Each folding arm of our drone needs a spring that holds it on its stop, open or folded, and lets go by hand. Aim for about 0.15 N·m at the arm's pivot, with at least 10 N of contact force at rest to take up the pivot's play.

Measure from the pivot axis. The arm's round eye has a radius of 5.9 mm and carries a lobe that rises to 6.9 mm. At rest the spring's tip stands 6.2 mm from the axis, and its side touches one end of the lobe, about 6.6 mm from the axis. Two posts support the spring from behind. Their flat faces lie 7.4 mm from the axis, and their inner edges are 22 mm apart. The pocket between the end walls is 24.4 mm long and 6.2 mm high. The spring is pushed in along the pivot's direction.

Expect dry weather, dust and some thousands of folds. We need 400,000 a year.

A strip on two posts, pushed at its middle, is the simplest spring that fits this pocket. I blank it from hard 301 stainless, which needs no plating, and form it on a multi-slide: 24.2 mm long, 6 mm high, 0.4 mm thick.

A nose in the middle stands 1.4 mm proud of the legs. Unloaded it would reach to 5.6 mm from the axis, so at rest it is pushed back 0.6 mm, and on the lobe's crest 1.3 mm. A plain strip would have 48 × 193,000 × 0.032 / 22³ = 27.8 N/mm; the nose's extra length softens it to about 25.6 N/mm. On rigid posts that gives 15 N and 33 N. On the crest the bending stress is 33 × 22 / 4 / 0.16 = 1130 MPa, over the 965 MPa yield of full-hard 301, so a leaf of that temper would take a set. Before it is made, the strip must be ordered in a harder spring temper of 301, with a yield of at least 1300 MPa; its shape and thickness stay. A 0.5 mm strip would be nearly twice as stiff and overstressed.

The nose has a 2 mm outer radius and 45° flanks, so it climbs the lobe from either side. The leaf is the same either way up, which saves a check at assembly. The holding torque, the wear and the spring's life are to be tested.

The model, in CadQuery:

```python
"""Detent leaf. Spring whose nose bears on the lobe of an arm's eye.

The origin is midway between the legs, on the plane of their backs, 7.4 mm from the pivot axis. Z points to that axis, and X runs parallel to it.
"""

import math
import cadquery as cq

LEAF_LENGTH, LEAF_HEIGHT, LEAF_THICK, LEAF_RADIUS = 24.2, 6, 0.4, 0.5
LEAF_BEND, LEAF_ANGLE, LEAF_FLANK = 1.6, 45, 0.5  # the nose: inner radius, slant and length of its flanks


def polar(r, angle):
    return r * math.cos(math.radians(angle)), r * math.sin(math.radians(angle))


def leaf_rise():
    """How far the detent leaf's nose stands out from its legs."""
    run, rise = polar(1, LEAF_ANGLE)
    return (2 * LEAF_BEND + LEAF_THICK) * (1 - run) + LEAF_FLANK * rise


t, outer = LEAF_THICK, LEAF_BEND + LEAF_THICK
run, rise = polar(1, LEAF_ANGLE)
end = LEAF_LENGTH / 2
nose = leaf_rise() - LEAF_BEND  # height of the nose's bend centre
foot = (LEAF_BEND + outer) * rise + LEAF_FLANK * run  # bend centres of the feet, at height outer

leaf = (
    cq.Workplane("YZ")
    # front
    .moveTo(end, t)
    .lineTo(foot, t)
    .tangentArcPoint((foot - LEAF_BEND * rise, outer - LEAF_BEND * run), relative=False)
    .lineTo(outer * rise, nose + outer * run)
    .threePointArc((0, nose + outer), (-outer * rise, nose + outer * run))
    .lineTo(-foot + LEAF_BEND * rise, outer - LEAF_BEND * run)
    .tangentArcPoint((-foot, t), relative=False)
    .lineTo(-end, t)
    # back
    .lineTo(-end, 0)
    .lineTo(-foot, 0)
    .tangentArcPoint((-foot + outer * rise, outer - outer * run), relative=False)
    .lineTo(-LEAF_BEND * rise, nose + LEAF_BEND * run)
    .threePointArc((0, nose + LEAF_BEND), (LEAF_BEND * rise, nose + LEAF_BEND * run))
    .lineTo(foot - outer * rise, outer - outer * run)
    .tangentArcPoint((foot, 0), relative=False)
    .lineTo(end, 0)
    .close()
    .extrude(LEAF_HEIGHT / 2, both=True)
    .edges("|Z")
    .fillet(LEAF_RADIUS)
)

result = leaf
```
